A 560 mm folding propeller needs its blade for counter-clockwise rotation, seen from above; 600 a year. The blade swings freely on a 9.8 mm journal, 31 mm from the shaft, between two hub plates whose washers, up to 22 mm across, leave 4.5 mm for it. It must fold by 94° beside the hub, one blade of each propeller back and the other forward, and flies out straight by itself. The pitch is 9 inches. At 6,000 rpm two blades together lift 90 N. All blades must be alike in mass and shape, or the aircraft shakes. They meet rain, sun, grass and temperatures from -10 to 40 °C.

Likeness and number both point to a mould: 600 a year from one cavity, in PA6 with 30 % glass. The trailing edge is left 0.8 mm thick so that it fills.

The pull outward governs the root. A blade of about 31 g with its mass some 120 mm from the shaft pulls with 0.031 × 0.12 × 628² = 1.5 kN. The eye is 28 mm across round a 10 mm bore, so 2 × 9 × 4.5 = 81 mm² carry it: 18 MPa on average. The bore's edge sees several times that and has to be proved by spinning. A shank of the eye's full 28 × 4.5 mm runs smoothly into the aerofoil, without a notch.

The chord is widest, 51 mm, at 70 mm from the pivot. There the blade stands at 20°, and 2π × 101 × tan 20° gives 231 mm, or 9 inches. It flattens to about 8° at the tip. Between the two, where the blade does most of its work, the pitch must hold as well: at 110, 160 and 210 mm from the pivot it rises 11.5 mm over 44.5, 6.8 mm over 35.5 and 3.3 mm over 22, which makes 229, 230 and 227 mm. Rises of 13 and 7.6 mm at the first two would make 259 and 257 mm, or 10 inches. A tenth less pitch also costs nearly a tenth of the lift, and the 90 N at 6,000 rpm are not yet shown: a milled pair of these blades has to prove them on a thrust stand before the mould is cut. If they fall short, the chord must grow, not the pitch. The clockwise blade mirrors this one, so its designer is asked for the same rises. The sections' middles end 3 mm up at the tip, where the pull bends the blade against its lift.

CAD program (build123d, mm):

```python
"""CCW blade, drawn about its pivot, 31 mm from the shaft: x runs out to the tip, z up from the middle of the eye's thickness."""

import math
from build123d import *

SIDES = (1, -1)
PROP_R, PIVOT_R = 280, 31
EYE_OUTSIDE = 28
BLADE_T = 4.5
BLADE_BORE = 10
BLADE_ROOT = ((14, EYE_OUTSIDE / 2, -EYE_OUTSIDE / 2, 0, 0, BLADE_T, 1), (24, 14, -15, 0.4, -0.8, 4.4, 0.75), (42, 14.5, -20.5, 3.4, -5, 4.3, 0.25), (70, 17, -31, 6.5, -11, 3.9, 0))
BLADE_OUTER = (BLADE_ROOT[-1], (110, 16, -28.5, 5.25, -6.25, 3.2, 0), (160, 12.5, -23, 4.8, -2, 2.5, 0), (210, 6, -16, 4.3, 1, 1.9, 0), (PROP_R - PIVOT_R, -1, -10, 3.8, 2.6, 1.3, 0))  # the rises hold the pitch at 9 inches
BLADE_EDGE, BLADE_CAMBER = 0.8, 0.03  # the trailing edge is left blunt for the mould


def chord_point(row, hand, s, face=0):
    """The point at that share of the chord: on the back (face 1), the belly (-1) or the camber line."""
    x, lead_y, trail_y, lead_z, trail_z, thick, square = row
    camber = (1 - square) * BLADE_CAMBER * (lead_y - trail_y) * min(1, abs(lead_z - trail_z) / 4)
    half = (1 - square) * ((thick - 0.35 * BLADE_EDGE) * 1.3 * math.sqrt(s) * (1 - s) + BLADE_EDGE / 2 * s) + square * thick / 2 * (1 - (1 - s) ** 30)
    return Vector(x, hand * (lead_y + (trail_y - lead_y) * s), lead_z + (trail_z - lead_z) * s + 4 * camber * s * (1 - s) + face * half)


def aerofoil(row, hand):
    """Back, nose, belly and trailing edge, which run into the four sides of the shank."""
    shares = (0.04, 0.12, 0.25, 0.43, 0.62, 0.81, 1)
    back, belly = (Edge.make_spline([chord_point(row, hand, s, face) for s in shares], parameters=[math.sqrt(s) for s in shares]) for face in SIDES)
    nose = Edge.make_spline([back @ 0, chord_point(row, hand, 0), belly @ 0], tangents=[-(back % 0), belly % 0], parameters=[0, 1, 2])
    return Face(Wire([back, nose, belly, Edge.make_line(belly @ 1, back @ 1)]))


hand = 1

with BuildPart() as part:
    with BuildSketch():
        Circle(EYE_OUTSIDE / 2)
        Rectangle(BLADE_ROOT[0][0], EYE_OUTSIDE, align=(Align.MIN, Align.CENTER))
    extrude(amount=BLADE_T / 2, both=True)
    loft([part.faces().sort_by(Axis.X)[-1], *(aerofoil(row, hand) for row in BLADE_ROOT[1:])])
    loft([aerofoil(row, hand) for row in BLADE_OUTER])
    Hole(BLADE_BORE / 2, BLADE_T)

result = part.part
```
